Under the potentiometer of a small servo, three insulated lead cores bend upward from the circuit board and could rub or press on its underside, so something must keep them apart. The potentiometer's flat base is 8.6 mm across; from its centre, three soldered legs 0.3 mm thick stand in a row at x = −3.3 mm, and the cores run 1.95 mm below the base. There is no load beyond the light push of the wires, the space is closed but not sealed, and 50,000 a year are needed.

Only a soft, non-conducting layer is needed, so this is a piece of self-adhesive foam, die cut from sheet. It sticks to the potentiometer's base and needs no other fixing.

It measures 5.0 × 6.0 mm with 1.0 mm corners. Set 0.3 mm away from the legs' side of the centre, it keeps 0.95 mm from the legs and stays inside the round base, so no edge hangs free to peel.

The thickness of 1.0 mm takes about half of the 1.95 mm above the cores. They pass without being pressed, and one that bends too high meets foam instead of the potentiometer.

The part in FreeCAD (millimetres):

```python
"""Insulating pad. The origin is the pad's own centre, at x = 0.3 from the potentiometer's; the face at z = 1.0 sticks to its base."""

import FreeCAD as App
import Part
from FreeCAD import Vector

pad_w = 5.0
pad_l = 6.0
pad_r = 1.0
pad_t = 1.0

pad = Part.makeBox(pad_w, pad_l, pad_t, Vector(-pad_w / 2, -pad_l / 2, 0))
corners = [e for e in pad.Edges if abs(e.CenterOfMass.z - pad_t / 2) < 1e-6]
pad = pad.makeFillet(pad_r, corners)

result = pad
Part.show(result)
```
